Blankets, cushions and now and then a box of books, up to 30 kg in all, rest on this part at the bottom of an upholstered bench. It lies on a timber frame, between front and rear posts whose inner faces are 366 mm apart; the end rails above are 1,056 mm apart inside. The frame gives a ledge 20 mm wide along the front and back and 70 mm at the ends. Two cross battens, 45 mm wide, lie at ±160 mm from mid-length, level with the ledges. A cloth lining covers it. The place is dry, and 20,000 are needed a year.

With ledges on four sides and two battens, the largest unsupported bay is about 275 x 326 mm. If all 30 kg lies in one bay, the bending moment is 294 N x 275 / 8 = 10 N m, and 6 mm plywood sees about 5 MPa across the 326 mm width. That is ample, so a stock sheet from the panel saw does it: 1,053 x 363 x 6 mm, a plain rectangle. It is 1.5 mm clear of the posts at front and back, and of the end rails' line, so it leaves them room even when the frame is a little out of square, and it still bears on 18.5 mm of ledge at front and back. There are no notches for the posts, because it ends short of them. It needs no holes either: glue holds it to the frame, and nails go straight through the thin sheet while the glue sets.

The model, in CadQuery:

```python
"""Floor."""

import cadquery as cq

LID_L, LID_W, OVERHANG = 1140, 450, 3
BOX_L, BOX_W = LID_L - 2 * OVERHANG, LID_W - 2 * OVERHANG
COVER, WALL_FOAM = 1, 10  # thicknesses
RAIL_T = 25
SKIN, FLOOR, FLOOR_PLAY = 3, 6, 3
FRAME_L, FRAME_W = (size - 2 * (COVER + WALL_FOAM + SKIN) for size in (BOX_L, BOX_W))
INNER_L, INNER_W = FRAME_L - 2 * RAIL_T, FRAME_W - 2 * RAIL_T

result = cq.Workplane("XY").box(INNER_L - FLOOR_PLAY, INNER_W - FLOOR_PLAY, FLOOR)
```
